- One ring of the baffle in a cryopump's inlet. Water vapour must freeze on it, while argon passes between the rings.
- Datum: the pump's axis and the baffle's top plane.
- Next ring inward: a 45 degree cone, widening downward, whose outer edge is at radius 42.5 mm, 16 mm below the datum.
- Next ring outward: a parallel cone whose inner edge is at radius 50 mm, in the top plane.
- Seen along the axis, the ring overlaps both neighbours by 5 mm. The slots between them stay about 8 mm wide.
- Support and cooling: four radial copper rods of 5.5 mm, 90 degrees apart, with their axes 5 mm below the datum.
- It works below 100 K in high vacuum, facing surfaces at room temperature, and is warmed to 310 K to clear it.
- 1,200 a year. The shop has no deep-drawing press.

The overlaps fix the ring's edges: 37.5 mm radius inside (42.5 - 5) and 55 mm outside (50 + 5). Between them I run a 45 degree cone parallel to its neighbours. The cones stand 12.5 mm apart in radius, so the slot is 12.5 x cos 45° - 0.8 = 8 mm.

The ring catches about 51 cm² x 46 mW/cm² = 2.3 W of radiation and can lose it only through the four rods. OFHC copper of 0.8 mm is enough: midway between two rods it should be less than 1 K warmer than at the rods. It is nickel plated.

The cone is spun from a flat ring, which suits a shop without a drawing press. A narrow flat lip stays at the top, joined by a 2.5 mm bend.

Four 5.6 mm holes are drilled in a jig after spinning, so that they line up along the rods. They leave 0.05 mm all round for solder.

The model, in CadQuery:

```python
"""Louvre C."""

from math import cos, radians, sin, tan
import cadquery as cq


def polar(r, angle, z=0):
    return (r * cos(radians(angle)), r * sin(radians(angle)), z)


ARRAY_T, DISH_BEND = 0.8, 2.5
LOUVRE_RADII = [14 + 12.5 * k for k in range(5)]
LOUVRE_DROP = 16
LOUVRE_LIP = 1.5
ROD_D = 5.5
ROD_ANGLES, ROD_LEVEL = range(45, 360, 90), -5  # spokes, under the louvres' top


def dish(r, drop, hole_r):
    """A sheet with a flat top at z = 0, open inside hole_r, that bends at radius r to fall away at 45 degrees."""
    bend_x = r - DISH_BEND * tan(radians(22.5))
    inner_bend = DISH_BEND - ARRAY_T
    s = sin(radians(45))
    return (
        cq.Workplane("XZ")
        .moveTo(hole_r, 0)
        .lineTo(bend_x, 0)
        .tangentArcPoint((bend_x + DISH_BEND * s, -DISH_BEND + DISH_BEND * s), relative=False)
        .lineTo(r + drop, -drop)
        .lineTo(r + drop - ARRAY_T * s, -drop - ARRAY_T * s)  # square rim
        .lineTo(bend_x + inner_bend * s, -DISH_BEND + inner_bend * s)
        .tangentArcPoint((bend_x, -ARRAY_T), relative=False)
        .lineTo(hole_r, -ARRAY_T)
        .close()
        .revolve(360, (0, 0, 0), (0, 1, 0))
    )


r = LOUVRE_RADII[2]

result = dish(r, LOUVRE_DROP, r - LOUVRE_LIP)
for a in ROD_ANGLES:
    rod_plane = cq.Plane(origin=polar(r + 10, a, ROD_LEVEL), normal=polar(-1, a))
    result = result.cut(cq.Workplane(rod_plane).circle((ROD_D + 0.1) / 2).extrude(10))
```
